- Needed: 400,000 a year, two in each rolling toy robot.
- It takes the drive from a small brushed motor to a wheel's gear, at about 4.5 to 1.
- Datum: the motor's front face. The 2 mm shaft is knurled and stands out 9.5 mm, through a boss 1.6 mm high.
- Mating gear: PA6, 41 teeth, module 0.5, 20° pressure angle, profile shift −0.4, centre distance 12.5 mm. Its teeth are thinned by 0.1 mm, which gives the pair its backlash, and lie 6.3 to 8.8 mm from the datum.
- A flange of 10.2 mm radius on the wheel starts at 8.8 mm and closes off that end of the teeth.
- Load: 4.2 mN m at stall, either way; up to 7,000 rpm, greased.

A ratio of 4.5 from 41 teeth gives nine. So few teeth would be badly undercut, so I shift the profile by +0.4, which removes most of it; with the gear's −0.4 the centre distance stays at 12.5 mm. At stall the teeth carry 4.2 / 2.25 = 1.9 N, which moulded acetal can take, and it runs well on nylon.

The teeth are 3.3 mm wide and end 0.4 mm short of the wheel's flange. They start before the gear does, so 2.1 mm are in mesh.

The root is only 1.8 mm in radius, which leaves 0.85 mm of wall round the shaft. A 4.2 mm hub on the motor's side adds 2 mm of length with a thicker wall, so the press fit grips over 5 mm. The bore is 1.96 mm, with a 0.3 mm chamfer at the hub's end, where the shaft enters.

The model, in OpenSCAD:

```openscad
// Pinion. z = 0 is where hub and teeth meet, 5.1 mm from the motor's front face; z runs away from the motor.

$fn = 96;
eps = 0.01;

LEAD_IN = 0.3;
MODULE = 0.5;
PRESSURE_ANGLE = 20;
PINION_TEETH = 9;
SHIFT = 0.4;
PINION_TIP_R = 2.9;
PINION_W = 3.3;
PINION_HUB_D = 4.2;
PINION_HUB_L = 2;
PINION_PRESS = 0.04;
SHAFT_D = 2;

function degrees(radians) = radians * 180 / PI;
function polar(r, a) = r * [cos(a), sin(a)];

// Points of the arc from p through q to s, less than a half turn.
function arc(p, q, s, steps = 12) =
    let (
        b = q - p,
        c = s - p,
        centre = p + [c.y * (b * b) - b.y * (c * c), b.x * (c * c) - c.x * (b * b)] / (2 * cross(b, c)),
        v = p - centre,
        w = s - centre,
        start = atan2(v.y, v.x),
        sweep = atan2(cross(v, w), v * w)
    )
    [for (i = [0 : steps]) centre + polar(norm(v), start + sweep * i / steps)];

// Involute spur teeth, one of them on +x.
module gear_outline(teeth, shift, tip_r) {
    pitch_r = MODULE * teeth / 2;
    base_r = pitch_r * cos(PRESSURE_ANGLE);
    root_r = pitch_r - MODULE * (1.25 - shift);
    function involute(r) = let (a = acos(min(base_r / r, 1))) degrees(tan(a)) - a;
    thick = MODULE * (PI / 2 + 2 * shift * tan(PRESSURE_ANGLE));
    function half(r) = degrees(thick / (2 * pitch_r)) + involute(pitch_r) - involute(r);
    start_r = max(base_r, root_r + 0.15);
    mid_r = (start_r + tip_r) / 2;
    step = 360 / teeth;
    foot = half(start_r) + degrees(0.04 / root_r);

    polygon([
        for (k = [0 : teeth - 1])
            let (
                a = k * step,
                up = [for (r = [start_r, mid_r, tip_r]) polar(r, a - half(r))],
                down = [for (r = [tip_r, mid_r, start_r]) polar(r, a + half(r))]
            )
            each concat(
                [polar(root_r, a - foot)],
                arc(up[0], up[1], up[2]),
                arc(down[0], down[1], down[2]),
                [polar(root_r, a + foot)]
            )
    ]);
}

module pinion() {
    bore_r = (SHAFT_D - PINION_PRESS) / 2;
    difference() {
        union() {
            linear_extrude(PINION_W)
                gear_outline(PINION_TEETH, SHIFT, PINION_TIP_R);
            translate([0, 0, -PINION_HUB_L])
                cylinder(d = PINION_HUB_D, h = PINION_HUB_L);
        }
        cylinder(r = bore_r, h = 4 * PINION_W, center = true);
        translate([0, 0, -PINION_HUB_L - eps])
            cylinder(r1 = bore_r + LEAD_IN + eps, r2 = bore_r, h = LEAD_IN + eps);
    }
}

pinion();
```
